A sprung switch shaft must centre itself at off. This wheel turns with the shaft and is pressed by two rollers, above and below. Positions are forward of the fixed plate behind it.

- Shaft: 8 mm square.
- Rollers: 4 mm across, from 2.05 to 12.05 mm, axes 9.85 mm from the shaft's at off. Each is pressed in with 26 N, rising 9.4 N per mm, and can move out 5.4 mm.
- Spring torque: at least 0.3 N m leaving off and 0.5 N m at full throw, 45° each way; still returning at 55°.
- Room: 13.8 mm radius.
- A shaft clip's rear face at 13.95 mm pushes on the wheel.
- The plate is 2.5 mm thick with a 15 mm hole. Behind it a 5 mm floor with a 14.3 mm bore is the bearing.
- A cam's hub meets the wheel's 5.15 mm behind the datum. Its two dogs, 2 mm wide and long, point left and right.
- Greased; 60,000 a year.

Rollers that rest in notches give a definite centre, so the rim is four arcs of 8 mm radius, their centres 5.5 mm to the side and 1.5 mm above or below the axis. Between two arcs lies each roller's notch.

Turning 45° lifts a roller 4.7 mm and raises its force to 71 N. The torque is 2 × 26 N × 6.5 mm = 0.34 N m leaving off, and 2 × 71 × 4.3 = 0.61 N m at full throw. The rim is trimmed at 13.4 mm radius, which a roller would reach only at 59°.

The lobes are 12 mm thick and cover the whole roller. Glass-filled PA6 takes the rolling load. Two curved slots through the lobes avoid thick sections. At full throw the rollers press over the slots' ends, where about 2.4 mm of wall remains.

The 14 mm hub runs forward to the clip and back to the middle of the floor, where two slots take the cam's dogs. It is moulded along the bore, parted behind the lobes.

The part in OpenSCAD (millimetres):

```openscad
// Return wheel. Z = 0 is the lobes' rear face, 0.3 mm forward of the plate, and Z points forward.

$fn = 96;
eps = 0.01;

HOUSING = 27.5;
FLOOR = 5;
PLATE = 2.5; // closing plate, sunk in the housing
FACE_WALL = 3;
DRAFT = 0.8;
PLAY = 0.15; // a side, between mouldings
SQUARE = 8;
SQUARE_R = 0.5;
HUB_R = 7;
FLANGE = 2;
DOG = 2;
NARROW_DOG = 2;
CLIP_GROOVE = 0.95;
ARM = 2.5;
STOP_PLATES = 2;
LOBE = 8;
LOBE_AT = [5.5, 1.5];
WHEEL_R = 13.4;
WHEEL = 12;
ARM_AT = FACE_WALL + PLAY + FLANGE; // stations behind the front face
CLIP_AT = ARM_AT + STOP_PLATES * ARM;
WHEEL_AT = HOUSING - PLATE - 2 * PLAY;

// A radius that is r at Z = 0 and narrows with the draft.
function drafted(r, z, draft = DRAFT) = r - z * tan(draft);

// A drafted cylinder of radius r at Z = 0, running from z0 to z1.
module drafted_cylinder(r, z0, z1, draft = DRAFT) {
    translate([0, 0, z0])
        cylinder(h = z1 - z0, r1 = drafted(r, z0, draft), r2 = drafted(r, z1, draft));
}

// A drafted, round-ended slot along an arc about Z, centred on +X.
module slot_arc(radius, half_angle, width, z0, z1) {
    r0 = drafted(width / 2, z0);
    r1 = drafted(width / 2, z1);
    rotate(-half_angle)
        rotate_extrude(angle = 2 * half_angle, $fn = 180)
            polygon([
                [radius - r0, z0], [radius + r0, z0],
                [radius + r1, z1], [radius - r1, z1]
            ]);
    for (angle = [-half_angle, half_angle])
        rotate(angle)
            translate([radius, 0, 0])
                drafted_cylinder(width / 2, z0, z1);
}

// The hole for the square shaft, widening upwards from Z = 0.
module square_hole(length) {
    at = (SQUARE + PLAY) / 2 - SQUARE_R;
    hull()
        for (x = [-at, at], y = [-at, at])
            translate([x, y, 0])
                drafted_cylinder(SQUARE_R, -eps, length + eps, -DRAFT);
}

// A disc on a hub that sleeves the square shaft, drafted both ways from Z = 0.
// The notches in its rear end are given as a width and their angles.
module on_hub(front, rear, notches) {
    difference() {
        union() {
            children();
            rotate_extrude()
                polygon([
                    [0, -rear], [drafted(HUB_R, rear), -rear],
                    [HUB_R, 0],
                    [drafted(HUB_R, front), front], [0, front]
                ]);
        }
        square_hole(front);
        mirror([0, 0, 1])
            square_hole(rear);
        for (angle = notches[1])
            rotate(angle)
                translate([HUB_R / 2, -notches[0] / 2 - PLAY, -rear - eps])
                    cube([HUB_R, notches[0] + 2 * PLAY, DOG + eps]);
    }
}

module wheel() {
    difference() {
        intersection() {
            union()
                for (x = [-1, 1], y = [-1, 1])
                    translate([x * LOBE_AT[0], y * LOBE_AT[1], 0])
                        drafted_cylinder(LOBE, 0, WHEEL);
            drafted_cylinder(WHEEL_R, -eps, WHEEL + eps);
        }
        // coring
        for (angle = [0, 180])
            rotate(angle)
                slot_arc(HUB_R + 1.8, 36, 3.2, -eps, WHEEL + eps);
    }
}

on_hub(
    front = WHEEL_AT - CLIP_AT - CLIP_GROOVE,
    rear = HOUSING + FLOOR / 2 - PLAY - WHEEL_AT,
    notches = [NARROW_DOG, [0, 180]]
)
    wheel();
```
